An outrunner's rotor needs its top: the piece that joins shaft, magnet ring and propeller. All heights start at the motor's mounting face.

The shaft has a 5.53 mm seat above a 7.6 mm collar whose top is at 16.6. The propeller stands at 20. The steel ring is 33.4 mm outside and 31.4 inside, from 5.4 to 14.5. Fourteen magnets, 5.5 mm wide, are bonded in its bore from 5.5 to 13.5, evenly spaced; assemblers have no jig for them.

Inside stands the stator, 28 mm across, its iron ending at 13.5 and its coils at 14.6 out to 13.3 mm radius. A central tube, 14 mm across, ends at 15.5. The magnets run 0.25 mm from the iron, so the ring must be concentric.

Speed is 21,500 rpm and peak torque 0.30 N m. The coils need air. 12,000 a year.

Concentricity comes first, because the magnets clear the iron by only 0.25 mm. Bore and spigot are therefore turned in one chucking. Aluminium 7075-T6 is light at 21,500 rpm, strong, and doesn't short the magnets' field.

The 5.5 mm bore presses on the shaft seat by 0.03 mm, and a 10 mm boss gives the propeller its face at 20 mm. A 31.38 mm spigot centres the ring over 3 mm, with a thin film of glue.

The spigot's lower 2 mm is milled into fourteen slots, 5.56 mm wide. This comb replaces the missing jig: it sets the magnets' pitch, stops them at 13.5 mm and takes their torque. Its inside is 28.8 mm across, 0.4 mm clear of the stator all round.

The underside slopes up inward, over the coils, to 16.6 mm, which is 1.1 mm above the tube. Five rounded windows let air through to the coils. They stop inside the spigot, so the rim stays whole.

The model, in FreeCAD:

```python
"""Bell cap. Its spigot centres the ring over 3 mm, and ends in a comb that sets the magnets' pitch and height and takes their torque."""

import math
import FreeCAD as App
import Part
from FreeCAD import Vector

LEAD_IN = 0.3
STATOR_Z = 5.5
STATOR_H = 8
POLES = 14
MAGNET_W = 5.5
GLUE_GAP = 0.02
BELL_D = 33.4
RING_BORE = 31.4
RING_TOP = 14.5
SPIGOT_D, SPIGOT_Z, CAP_ROOM_D, CAP_CEILING = RING_BORE - GLUE_GAP, 11.5, 28.8, 16.6
MAGNET_TOP, MAGNET_SLOT_W = STATOR_Z + STATOR_H, MAGNET_W + 0.06  # the comb on the spigot
CAP_EDGE_Z, DOME_MIDDLE, DOME_TOP, BOSS_D, PROP_Z = 14.9, (12, 17.1), 18.2, 10, 20
CAP_UNDERSIDE = [(CAP_ROOM_D / 2, 14.7), (11.5, 15.9), (7.5, CAP_CEILING)]
CAP_WINDOWS, WINDOW_APEX, WINDOW_OUTER, WINDOW_HALF_ANGLE, WINDOW_ROUND = 5, 4.5, 14.2, 44, 2.6
CAP_BORE = 5.5

AXIS = Vector(0, 0, 1)


def polar(shape, count):
    return [shape.rotated(Vector(0, 0, 0), AXIS, i * 360 / count) for i in range(count)]


def cap_windows():
    # angle, seen from the axis, at which a flank meets the outer arc
    half = math.radians(WINDOW_HALF_ANGLE)
    corner = half - math.asin(WINDOW_APEX * math.sin(half) / WINDOW_OUTER)
    x, y = WINDOW_OUTER * math.cos(corner), WINDOW_OUTER * math.sin(corner)
    apex, right, left = Vector(WINDOW_APEX, 0, 0), Vector(x, -y, 0), Vector(x, y, 0)
    outline = Part.Wire([
        Part.LineSegment(apex, right).toShape(),
        Part.Arc(right, Vector(WINDOW_OUTER, 0, 0), left).toShape(),
        Part.LineSegment(left, apex).toShape(),
    ])
    window = Part.Face(outline).extrude(Vector(0, 0, PROP_Z))
    uprights = [e for e in window.Edges if e.BoundBox.ZLength > 1]
    window = window.makeFillet(WINDOW_ROUND, uprights)
    return polar(window, CAP_WINDOWS)


def magnet_slot():
    """The gap between two fingers of the comb; it runs out on both sides of the spigot."""
    return Part.makeBox(4, MAGNET_SLOT_W, MAGNET_TOP, Vector(CAP_ROOM_D / 2 - 1, -MAGNET_SLOT_W / 2, 0))


points = [
    (BOSS_D / 2, DOME_TOP), (BOSS_D / 2, PROP_Z), (CAP_BORE / 2, PROP_Z),
    (CAP_BORE / 2, CAP_CEILING + LEAD_IN), (CAP_BORE / 2 + LEAD_IN, CAP_CEILING), *CAP_UNDERSIDE[::-1],
    (CAP_ROOM_D / 2, SPIGOT_Z), (SPIGOT_D / 2 - LEAD_IN, SPIGOT_Z), (SPIGOT_D / 2, SPIGOT_Z + LEAD_IN),
    (SPIGOT_D / 2, RING_TOP), (BELL_D / 2, RING_TOP), (BELL_D / 2, CAP_EDGE_Z),
]
points = [Vector(r, 0, z) for r, z in points]
dome = Part.Arc(points[-1], Vector(DOME_MIDDLE[0], 0, DOME_MIDDLE[1]), points[0]).toShape()
profile = Part.Face(Part.Wire(Part.makePolygon(points).Edges + [dome]))

part = profile.revolve(Vector(0, 0, 0), AXIS, 360)
part = part.cut(cap_windows())
part = part.cut(polar(magnet_slot(), POLES))

result = part
Part.show(result)
```
